- The positive rail of an outboard regulator: collects current from three diodes, leads it to the battery plug and helps to cool them.
- Datum: middle of the power stage; x toward the stator plug, z from the cooled floor's insulating film, to which the bar is bonded (0.25 mm, 2 W/mK).
- Diode tabs, 10 mm wide, soldered on top: x = -35.5 to -20, at y = -11.5, 0 and 11.5. Up to 14 W each; one sits over a poorly cooled corner.
- Battery blade: tail 8.5 mm wide at y = 11, flat face at x = -46.1, from z = 8 to 14.3.
- Control board: a 2.7 mm plated hole at (-39.5, 0), between z = 9 and 10.6; draws 0.1 A.
- Phase conductors begin at x = -17.5.
- Output 40 A continuous. One per regulator, 20,000 a year.

All three diode tabs share one potential, so they can share one plate. That matters for the diode over the poorly cooled corner, whose heat can flow sideways through the copper to its neighbours' floor.

The plate is 17.5 x 33.5 mm, which reaches 1 mm past the tabs at either end and stops 1.5 mm short of the phase conductors. Each diode has about 195 mm² of film, or 0.64 K/W: 9 K at 14 W.

It is stamped from 1.2 mm copper and tinned. A strap 10.5 mm wide runs to the battery end and turns up against the blade's tail. It carries 40 A at 3.2 A/mm², and its extra width covers the 0.5 mm by which the blade sits off the lane.

A finger 2 mm wide rises from the same blank into the control board. It saves a wire, and its 2.4 mm² is ample for 0.1 A.

The part in build123d (millimetres):

```python
"""Plus bar. Carries the tabs of the three upper diodes."""

from functools import cache
from build123d import *

LENGTH = 109
SEAT_Z = 17.5
TAB_T = 0.8
RISER_X = -8
TIPS_Z = 3
SHEET_T = 0.25
LANE, BAR_W, BAR_T, BAR_R = 11.5, 10.5, 1.2, 0.6  # one lane for each phase
BAR_SPAN = 2 * LANE + BAR_W
PLUS_XS = (-36.5, -19)
FINGER_W = 2
FINGER_OUT = 3
PROUD = 0.8
CONTROL_Z = 9
CONTROL_T = 1.6
UPRIGHT_X, UPRIGHT_Z = LENGTH / 2 + RISER_X - (TAB_T + BAR_T) / 2, SEAT_Z - SHEET_T - TIPS_Z
BOARD_TIP_Z = CONTROL_Z + CONTROL_T + PROUD


def oblong(x0, x1, width, radius=0):
    """A face from x0 to x1, centred on the x axis."""
    with BuildSketch() as sketch:
        with Locations(((x0 + x1) / 2, 0)):
            Rectangle(x1 - x0, width)
        if radius:
            fillet(sketch.vertices(), radius)
    return sketch.face()


def crank(points, thickness, width):
    """A strip bent along points (x, z), with inner radii of one thickness."""
    with BuildPart() as strip:
        with BuildLine(Plane.XZ):
            FilletPolyline(points, radius=1.5 * thickness)
        with BuildSketch(Plane.YZ.offset(points[0][0])):
            with Locations((0, points[0][1])):
                Rectangle(width, thickness)
        sweep()
    return strip.part


@cache
def cross_bar(xs, z, lane):
    """A plate across the lanes, with a strap along one of them to a battery blade, and a finger to the control board."""
    (back, front), middle = xs, z + BAR_T / 2
    root, finger = back - BAR_T, back - FINGER_OUT
    with BuildPart() as bar:
        with BuildSketch(Plane.XY.offset(z)) as plan:
            add([oblong(back, front, BAR_SPAN), oblong(root, front, FINGER_W), Pos(0, lane) * oblong(root, front, BAR_W)])
            fillet(plan.vertices().group_by(Axis.X)[1], BAR_R)
        extrude(amount=BAR_T)
        add(crank([(front, middle), (finger, middle), (finger, BOARD_TIP_Z)], BAR_T, FINGER_W))
        fillet(bar.edges().group_by(Axis.Z)[-1].filter_by(Axis.X), BAR_R)
        add(Pos(0, lane) * crank([(root, middle), (-UPRIGHT_X, middle), (-UPRIGHT_X, UPRIGHT_Z)], BAR_T, BAR_W))
    return bar.part


result = cross_bar(PLUS_XS, 0, LANE)
```
